Between a robot's forearm and the bearing in which it rolls there is a gap of 22 mm, to be filled by a part that turns with both. At one end it presses on the bearing's inner ring, which has a 90 mm bore and may be touched up to Ø100. At the other it carries the forearm's flat end face, pulled on with about 150 kN by screws that lie inside. Through the middle runs a spindle of Ø84.96, which steps up to Ø89.98 inside the bearing, 0.3 mm short of the bearing's end face. A shaft seal for Ø100, 9 mm wide, rubs on the outside, starting 7 mm from the bearing. Oil on the bearing side must not creep out along the spindle. The wrist centre is 802 mm ahead of the forearm's end face, so any tilt here is magnified there. 1,200 pieces a year.

The part is spacer, clamp and seal track at once. A plain sleeve does all three: Ø100 outside, 85 mm bore, 22 mm long, turned from 42CrMo4 tube.

Both ends are ground parallel, because the forearm takes its direction from them. An error of 0.01 mm across the diameter already moves the wrist centre by 0.01 / 100 × 802 = 0.08 mm. The outside is ground too, as the seal's lip runs on it.

At the bearing the sleeve's edge is broken by 0.4 mm and the ring's corner is rounded by about 1 mm, so the contact is the ring from Ø92 to Ø99.2, 1,080 mm². The screws' 150 kN press it with about 140 MPa, which is light for this steel.

The seal stops oil only on the outside. For the bore, the bearing end has a recess of Ø88.1, 2.8 mm long, in which an O-ring of 2 mm cord is squeezed against the spindle. An open recess is simpler to turn than a groove inside the bore, and the spindle's step closes its open side.

CAD program (CadQuery, mm):

```python
"""Seal sleeve.

z runs along the roll axis toward the forearm: the bearing ends at z = 216, and the forearm's end face lies at z = 238.
"""

import cadquery as cq

GROOVE_W = 2.8
GROOVE_DEPTH = 1.55
EDGE = 0.4
BORE = 85

J4_BEARING = (90, 130, 16)
J4_BEARING_X = 200
J4_BEARING_END = J4_BEARING_X + J4_BEARING[2]
NOSE_SEAL = (100, 115, 9)
NECK_X = 238

sleeve = (
    cq.Workplane("XY", origin=(0, 0, J4_BEARING_END))
    .circle(NOSE_SEAL[0] / 2)
    .circle(BORE / 2)
    .extrude(NECK_X - J4_BEARING_END)
)
groove = (
    cq.Workplane("XY", origin=(0, 0, J4_BEARING_END))
    .circle(BORE / 2 + GROOVE_DEPTH)
    .extrude(GROOVE_W)
)

# every edge is broken except the groove's inner corner
result = (
    sleeve.cut(groove)
    .edges("%CIRCLE")
    .filter(
        lambda e: abs(e.Center().z - (J4_BEARING_END + GROOVE_W)) > 0.01
        or e.radius() < BORE / 2 + GROOVE_DEPTH / 2
    )
    .chamfer(EDGE)
)
```
